Each hanging ear of a toy dog is a hollow shell that needs closing on the side toward the head, and must not turn when a child twists it. One design serves both ears: 200,000 a year.

Datum: the ear shell's flat rim, outward positive, on the axis of the ear's single screw.

- Ear shell: 65 mm high, from 41 below the axis to 24 above, and up to about 43 mm wide. Toward its top the rim curves in to −4.5. It has a screw post on the axis, and a 2.5 mm socket 26 mm below it.
- Head: its wall lies from −4.5 to −2.5, with an upright oblong opening of 17.2 × 6.4 mm round the axis. The head's upright seam halves this opening, and the finished ear is laid in it before the head is closed.
- Screw: 2.6 mm, with a 9 mm washer head, driven outward from the side toward the head, before the ear is laid in the seam.
- The ear must stay on under a pull of 90 N.

Closing the ear and keying it to the head are two jobs for one plate. It is moulded in ABS to the outline of the shell's rim, up to 2.2 mm thick and rounded toward the head, and it follows the rim where that curves in.

An oblong boss of 16.9 × 6.1 mm fills the head's opening and stops the ear from turning. It ends at −4.8, just inside the wall. The 9 mm washer head is wider than the 6.4 mm opening, so it catches the wall each side and takes the pull. Two pockets, 1.6 mm deep, core the boss beside the 2.8 mm screw hole, which keeps the plastic there from sinking.

One screw alone would let the shell swivel on its back. A 2.4 mm peg therefore enters the socket 26 mm lower and stands 3 mm above the rim. The outline is the same fore and aft, so the plate fits left and right.

The model, in CadQuery:

```python
"""Ear back. X runs fore and aft, Y up and Z outward; the brief's datum lies at (0, 124, 47.5)."""

import math
import cadquery as cq

THIN = 1.5  # walls round the boss's pockets
DRAFT = 0.7
LONG_SCREW = 2.6  # tapping screw
CLEAR = {LONG_SCREW: 2.8}
KEY_BOSS = (17, 6.2)  # oblong boss, caught in the head's seam: along the seam, across it
PEG_D = 2.4
EAR = ((83, 0, 0, 47.5, 47.5, 2.3), (83, -15, 15, 47.5, 53, 2.3), (87, -21.5, 21.5, 47.5, 56, 2.3), (108, -22, 22, 47.5, 58, 2.2), (134, -15, 15, 47.5, 59.5, 2.2),
       (148, -9, 9, 43, 49.5, 2.2), (148, 0, 0, 43, 43, 2.2))
EAR_Z, EAR_PEG_Z, EAR_BACK_T, EAR_BOSS_X = 124, 98, 2.2, 42.7
EAR_X = EAR[0][3]


def blend(rows, t):
    """The row at t (0 to 1) on the smooth curve that the control rows span."""
    spans = len(rows) - 3
    knots, k = [0, 0, 0, *range(spans + 1), spans, spans, spans], min(int(t * spans), spans - 1)
    points = list(rows[k:k + 4])
    for level in (1, 2, 3):
        for j in range(3, level - 1, -1):
            share = (t * spans - knots[k + j]) / (knots[k + j + 4 - level] - knots[k + j])
            points[j] = [a + (b - a) * share for a, b in zip(points[j - 1], points[j])]
    return points[3]


def running_total(steps):
    """The distance covered at the start and after each step."""
    run = [0]
    for step in steps:
        run.append(run[-1] + step)
    return run


def passed(run, distance):
    """How many places of a running total lie within a distance."""
    return sum(place <= distance for place in run)


def stations(rows, count=24):
    """Evenly spaced sections (y, x0, x1, back, crown, n) of a body."""
    fine = [blend(rows, k / 800) for k in range(801)]
    run = running_total(math.hypot(b[0] - a[0], max(abs(b[i] - a[i]) for i in range(1, 5))) for a, b in zip(fine, fine[1:]))
    first, last = 1.6, run[-1] - 1.6
    return [fine[min(passed(run, first + (last - first) * k / (count - 1) - 1e-9), 800)] for k in range(count)]


def section(y, x0, x1, z0, mid, below, slope):
    """The outline across Y at y: x0 to x1 wide at height mid, down to z0. It leans in from mid by slope, the draft."""
    x, half, high = (x0 + x1) / 2, (x1 - x0) / 2, z0 - mid
    lean = min(slope * abs(high), 0.6 * half)
    turns = [k * math.pi / 200 for k in range(201)]
    rise = [abs(math.sin(t)) ** (2 / below) if 0 < k < 200 else 0 for k, t in enumerate(turns)]
    fine = [(x + (half - lean * r) * math.copysign(abs(math.cos(t)) ** (2 / below), math.cos(t)), y, mid + high * r) for t, r in zip(turns, rise)]
    run = running_total(math.dist(a, b) for a, b in zip(fine, fine[1:]))
    inner = []
    for k in range(1, 12):
        s = run[-1] * k / 12
        i = passed(run, s) - 1
        inner.append([a + (b - a) * (s - run[i]) / (run[i + 1] - run[i]) for a, b in zip(fine[i], fine[i + 1])])
    ways = [cq.Vector(-lean, 0, end * high).normalized() * (run[-1] / 12) for end in (1, -1)]
    points = [cq.Vector(*p) for p in (fine[0], *inner, fine[-1])]
    return cq.Wire.assembleEdges([
        cq.Edge.makeLine(points[0], points[-1]),
        cq.Edge.makeSpline(points, tangents=ways, parameters=list(range(13)), scale=False),
    ])


def key_boss(origin, length, cored):
    """The oblong boss, from its end toward the plate that carries it, with a pocket each side of the screw."""
    long, wide = (size - 0.1 for size in KEY_BOSS)
    outline = cq.Sketch().rect(wide, long).vertices().fillet(1)
    pocket = cq.Sketch().rect(wide - 2 * THIN, 3.6).vertices().fillet(0.6)
    reach = long / 2 - THIN - 1.8
    pockets = (
        cq.Workplane("XY", origin=origin)
        .pushPoints([(0, reach), (0, -reach)])
        .placeSketch(pocket)
        .extrude(cored, taper=DRAFT)
    )
    return cq.Workplane("XY", origin=origin).placeSketch(outline).extrude(length, taper=-DRAFT).cut(pockets)


def ear_back_body():
    sections = [
        section(y, x0, x1, back - min(EAR_BACK_T, (x1 - x0) * 0.4), back, 4, 0.1)
        for y, x0, x1, back, crown, n in stations(EAR)
    ]
    return cq.Workplane(obj=cq.Solid.makeLoft(sections))


peg = cq.Workplane("XY", origin=(0, EAR_PEG_Z, EAR_X - 1)).circle(PEG_D / 2).extrude(4, taper=2)
screw_hole = cq.Workplane("XY", origin=(0, EAR_Z, EAR_BOSS_X)).circle(CLEAR[LONG_SCREW] / 2).extrude(8)

result = (
    ear_back_body()
    .union(key_boss((0, EAR_Z, EAR_BOSS_X), 3.2, 1.6))
    .union(peg)
    .cut(screw_hole)
)
```
